Between the volute and the bearing housing of a submerged slurry pump we need the wall that holds the shaft's face seal. Zero is the volute's rear face, positive toward the bearings.

The volute has a 120 mm bore and six M10 threads on a 164 mm circle; its rear face is 190 mm across. The impeller's back hub, 80 mm across, ends at -27, and so do the six back vanes round it. The seal's turning head, 54 mm across, fills -27 to 3 on a 35 mm shaft. Its fixed ring is 58 mm outside, 10 mm thick, and lies from 3 to 13. The bearing housing's foot is at 8, with a 92 mm bore full of barrier oil. A 2.7 mm chamfer at the bore's mouth holds a 2 mm O-ring, and the housing's M10 screws pass through your part into the volute. Pump pressure is 2.5 bar, with grit, at 30 m depth. Sixty a year.

The part has to seal, centre the bearing housing on the volute, and keep grit off the seal. I cast it in ductile iron and turn it on all its seats, which saves cutting a 43 mm high step from a solid 190 mm disc.

An 8 mm flange with six 11 mm holes is clamped between volute and housing. On one side a 119.9 mm nose fills the volute's bore, with a groove for a 3 mm O-ring. On the other a 91.9 mm spigot, 9 mm high, centres the housing. The corner between spigot and flange squeezes the housing's O-ring into its chamfer, which keeps the oil in and the water out.

The nose reaches down to -26, 1 mm from the impeller's hub. The seal's pocket is 68 mm wide at its mouth, so the 80 mm hub covers it and stones can't enter. Sand finer than the 1 mm gap still can: the impeller's back vanes throw it outward, and the seal's faces are silicon carbide for what gets past them. The pocket narrows to 64 mm, which leaves 5 mm round the turning head.

The fixed ring sits in a 58 mm seat that ends at 13. Behind it a 42 mm bore lets barrier oil reach the seal along the shaft.

The model, in build123d:

```python
"""Seal plate. z runs toward the bearings from the pump's suction face; the brief's zero, the volute's rear face, is z = 148."""

import math
from build123d import *

CLEAR = {3: 3.4, 4: 4.5, 5: 5.5, 6: 6.6, 8: 9, 10: 11, 12: 13.5, 16: 17.5, 20: 22}  # ISO 273 medium
LEAD = 0.5  # lead-in chamfer
GROOVE_W = 4
GROOVE_D = 2.3
VOLUTE_TOP = 148
BACK_D, BACK_BORE, BACK_PCD = 190, 120, 164
HUB_TO = 121
BACK_GAP = 1
FACE_SEAL_Z, FACE_SEAL_SEAT, SEAL_POCKET, SEAL_PLATE_T, SEAL_PLATE_BORE, SEAL_PLATE_SPIGOT = 151, (58, 10), 64, 8, 42, 9
OIL_ROOM_D = 92
DOWN = (Align.CENTER, Align.CENTER, Align.MAX)


def polar(r, degrees, centre=(0, 0)):
    return centre[0] + r * math.cos(math.radians(degrees)), centre[1] + r * math.sin(math.radians(degrees))


def ring(d, count, start=0.0, z=0.0):
    """Places on a bolt circle."""
    return [Pos(*polar(d / 2, start + 360 * k / count), z) for k in range(count)]


def outline(*corners):
    """A sketch through corners (x, y) or (x, y, radius)."""
    with BuildSketch() as shape:
        with BuildLine():
            Polyline(*[c[:2] for c in corners], close=True)
        make_face()
        for x, y, radius in (c for c in corners if len(c) > 2 and c[2]):
            fillet(shape.vertices().sort_by_distance((x, y, 0))[0], radius)
    return shape.sketch


def half_section(*corners):
    """The section of a round piece through corners (diameter, z), to be revolved about z."""
    return Plane.XZ * outline(*[(c[0] / 2, *c[1:]) for c in corners])


def bore(places, d, depth):
    """Plain holes down from the places, in the piece being built."""
    with Locations(*places):
        Cylinder(d / 2, depth, align=DOWN, mode=Mode.SUBTRACT)


def ring_groove(d, z):
    """Corners of the groove for a 3 mm O-ring in a spigot that enters a bore d, rising along z."""
    return [(d - 0.1, z - GROOVE_W / 2), (d - 2 * GROOVE_D, z - GROOVE_W / 2), (d - 2 * GROOVE_D, z + GROOVE_W / 2), (d - 0.1, z + GROOVE_W / 2)]


SEAL_RING_Z = VOLUTE_TOP - 8
BEARING_FOOT = VOLUTE_TOP + SEAL_PLATE_T
SEAL_PLATE_NOSE, SEAL_PLATE_TOP = HUB_TO + BACK_GAP, BEARING_FOOT + SEAL_PLATE_SPIGOT

(seat, deep), spigot, nose, foot, top = FACE_SEAL_SEAT, OIL_ROOM_D - 0.1, SEAL_PLATE_NOSE, BEARING_FOOT, SEAL_PLATE_TOP
with BuildPart() as plate:
    revolve(half_section((SEAL_POCKET + 4, nose), (BACK_BORE - 3, nose), (BACK_BORE - 0.1, nose + 2), *ring_groove(BACK_BORE, SEAL_RING_Z), (BACK_BORE - 0.1, VOLUTE_TOP), (BACK_D - 1, VOLUTE_TOP),
                         (BACK_D, VOLUTE_TOP + LEAD), (BACK_D, foot - LEAD), (BACK_D - 1, foot), (spigot, foot), (spigot, top - LEAD), (spigot - 1, top), (SEAL_PLATE_BORE, top),
                         (SEAL_PLATE_BORE, FACE_SEAL_Z + deep), (seat, FACE_SEAL_Z + deep), (seat, FACE_SEAL_Z + 1), (SEAL_POCKET, FACE_SEAL_Z - 4)), Axis.Z)
    bore(ring(BACK_PCD, 6, 0, foot), CLEAR[10], SEAL_PLATE_T)

result = plate.part
```
